Around the foot of a suction pool cleaner goes a skirt that keeps low pressure under it on floors and curved walls, yet never seals, since 0.3 bar over its area would clamp it fast. About three quarters of 4 m³/h comes in beneath it, with leaves and gravel up to 5 mm. It turns freely on a ring of 55 mm radius, measured from the foot's axis, resting on a land 13.8 mm above the floor that ends at radius 59, and is kept down by a rim 19 mm above the floor, out to radius 63. Owners replace it by hand over a sole of 64 mm radius with a toe reaching 95 mm. It may be up to 450 mm across and sees sun, chlorine and rough plaster; 30,000 a year plus spares.

It has to stretch, flex and scrape, so it is injection moulded in soft TPU. The hub is 4.2 mm thick with a 112 mm bore, which leaves 1 mm of height and 0.9 mm a side to turn in. Going over the sole's round part stretches it by 14 percent, toe first.

The disc is 400 mm across. A smooth cone thins from 4.3 mm at the hub to 3.4 at radius 117. From there 60 narrow and ten broad hollow pleats with walls of about 1.6 mm run to the rim and can spread where floor meets wall. They stay open at the edge: about 1,190 mm² in all, so the water enters at 0.7 m/s and the rim can't seal.

Thirty studs at radius 105 end 0.5 mm above the floor. When suction pulls the cone down they land and keep a way about 6 mm high between them for gravel. Through narrow pleats alone, 5 mm gravel wouldn't get that far: their openings at the rim are 4.7 mm high but only 4 mm wide at the floor and 1 mm at the top, so they stop a stone over 2.9 mm. The ten broad pleats let it in. Each takes the room of three, and its opening is 6 mm high, 10 mm wide at the floor and 6 mm at the top. Its stud stands beside its inner end, out of the gravel's way. The broad pleats are 126 mm apart along the rim, so a stone that meets the rim between two of them is pushed along until one comes to it or the rim happens to lift over it. The pleats form between two plain mould halves, without slides.

The part in CadQuery (millimetres):

```python
"""Pleated disc."""

from math import atan2, degrees, radians, tan
import cadquery as cq

DRAFT = 1  # degrees, on moulded faces
WALL = 2.5
LEAD_IN = 0.6
FAR = 150  # reach of a cutter that runs clear of its piece
PAD_R = 64
DISC_R, DISC_BORE_R = 200, 56
HUB_R, HUB_BOTTOM, HUB_MID, HUB_TOP = 67.5, 14, 16.1, 18.2
DISC_STUDS, DISC_STUD_R, DISC_STUD_SIZE, DISC_STUD_Z = 30, 105, (13, 4.4), 0.5  # they keep the way to the foot open under suction
CONE_TOP, CONE_T = 15.4, 4.3
SMOOTH_R, SMOOTH_TOP, SMOOTH_T = 117, 9, 3.4
SKIRT_T = 2.8
PLEATS, PLEAT_WALL, PLEAT_CREST, PLEAT_FLANK, PLEAT_DEPTH = 90, 1.6, 3.3, 18, 6.3
PLEAT_RAMP, PLEAT_RISE = 19, 11
PLEAT_KNEE, PLEAT_RIM_Z = (130, 11.6), 6.3
BROAD_PLEATS, BROAD_CREST, BROAD_RIM_Z = 10, 8.4, 7.6  # they let in 5 mm gravel; each takes the room of three of the 90
NARROW_PLACES = (-4, -3, -2, 2, 3, 4)  # of the narrow pleats, counted from the broad one between them


def slope(angle):
    return tan(radians(angle))


def pleat(sunk, broad):
    """One radial fold; sunk by the wall's thickness, it is the hollow under that fold."""
    crest, rim_z = (BROAD_CREST, BROAD_RIM_Z) if broad else (PLEAT_CREST, PLEAT_RIM_Z)
    knee_r, knee_z = PLEAT_KNEE
    fall = (knee_z - rim_z) / (DISC_R - knee_r)
    start_r = knee_r - PLEAT_RAMP
    top = crest / 2 - sunk * slope(45 - PLEAT_FLANK / 2)
    base = top + PLEAT_DEPTH * slope(PLEAT_FLANK)
    fold = (
        cq.Workplane(cq.Plane((start_r, 0, knee_z + PLEAT_RAMP * fall - sunk), (0, 1, 0), (1, 0, -fall)))
        .polyline([(-base, -PLEAT_DEPTH), (base, -PLEAT_DEPTH), (top, 0), (-top, 0)])
        .close()
        .extrude(DISC_R + 3 - start_r)
    )
    # it rises out of the smooth cone by a ramp
    above_ramp = (
        cq.Workplane(cq.Plane((knee_r, 0, knee_z - sunk), (0, 1, 0), (-slope(PLEAT_RISE), 0, 1)))
        .rect(FAR, FAR)
        .extrude(FAR)
    )
    return fold.cut(above_ramp)


def pleats(sunk):
    """The folds of one segment: a broad one, and three narrow ones on each side of it."""
    narrow = pleat(sunk, False)
    return [pleat(sunk, True), *[narrow.rotate((0, 0, 0), (0, 0, 1), place * 360 / PLEATS) for place in NARROW_PLACES]]


def segment(*points):
    """The slice of a body of revolution that holds one broad pleat and its narrow neighbours."""
    return (
        cq.Workplane("XZ")
        .polyline(points)
        .close()
        .revolve(360 / BROAD_PLEATS, (0, 0, 0), (0, 1, 0))
        .rotate((0, 0, 0), (0, 0, 1), -180 / BROAD_PLEATS)
    )


def disc_upper():
    """One segment of all that lies under the disc's upper face."""
    upper = (
        segment((DISC_BORE_R, -WALL), (DISC_R + 5, -WALL), (DISC_R + 5, SKIRT_T), (DISC_R, SKIRT_T), (SMOOTH_R, SMOOTH_TOP), (HUB_R, CONE_TOP),
                (HUB_R - 1, HUB_TOP), (DISC_BORE_R, HUB_TOP))
        .edges("%CIRCLE and >Z")
        .edges(cq.selectors.RadiusNthSelector(-1))
        .fillet(2)
    )
    for fold in pleats(0):
        upper = upper.union(fold)
    rim = cq.Workplane("XY").cylinder(FAR, DISC_R).rotate((0, 0, 0), (0, 0, 1), 180)
    return upper.intersect(rim)


def disc_lower():
    """One segment of all that lies under its lower face."""
    lower = segment((DISC_BORE_R - 1, -2 * WALL), (DISC_R + 8, -2 * WALL), (DISC_R + 8, 0), (DISC_R, 0), (SMOOTH_R, SMOOTH_TOP - SMOOTH_T), (HUB_R + 0.5, CONE_TOP - CONE_T),
                    (PAD_R + 1, HUB_BOTTOM), (DISC_BORE_R + LEAD_IN, HUB_BOTTOM), (DISC_BORE_R, HUB_MID), (DISC_BORE_R - 1, HUB_MID))
    for hollow in pleats(PLEAT_WALL):
        lower = lower.union(hollow)
    stud_step = 360 / DISC_STUDS
    studs = (
        cq.Workplane("XY", origin=(0, 0, DISC_STUD_Z))
        .polarArray(DISC_STUD_R, 360 / PLEATS - stud_step, stud_step, 3, fill=False)  # beside the broad pleat's inner end, out of the gravel's way
        .slot2D(*DISC_STUD_SIZE)
        .extrude(SMOOTH_TOP, taper=-2 * DRAFT)
    )
    return lower.cut(studs)


def all_round(piece):
    """Equal segments patterned into a full ring, knitted from their faces."""

    def on_cut(face):
        centre = face.Center()
        return abs(abs(degrees(atan2(centre.y, centre.x))) - 180 / BROAD_PLEATS) < 0.001

    faces = [face for face in piece.faces().vals() if not on_cut(face)]
    places = [cq.Location((0, 0, 0), (0, 0, 1), k * 360 / BROAD_PLEATS) for k in range(BROAD_PLEATS)]
    return cq.Solid.makeSolid(cq.Shell.makeShell([face.moved(place) for place in places for face in faces]))


def make_disc():
    # its faces stay in tenths, as merging them all round can spoil the solid
    return cq.Workplane(obj=all_round(disc_upper().cut(disc_lower())))


result = make_disc()
```
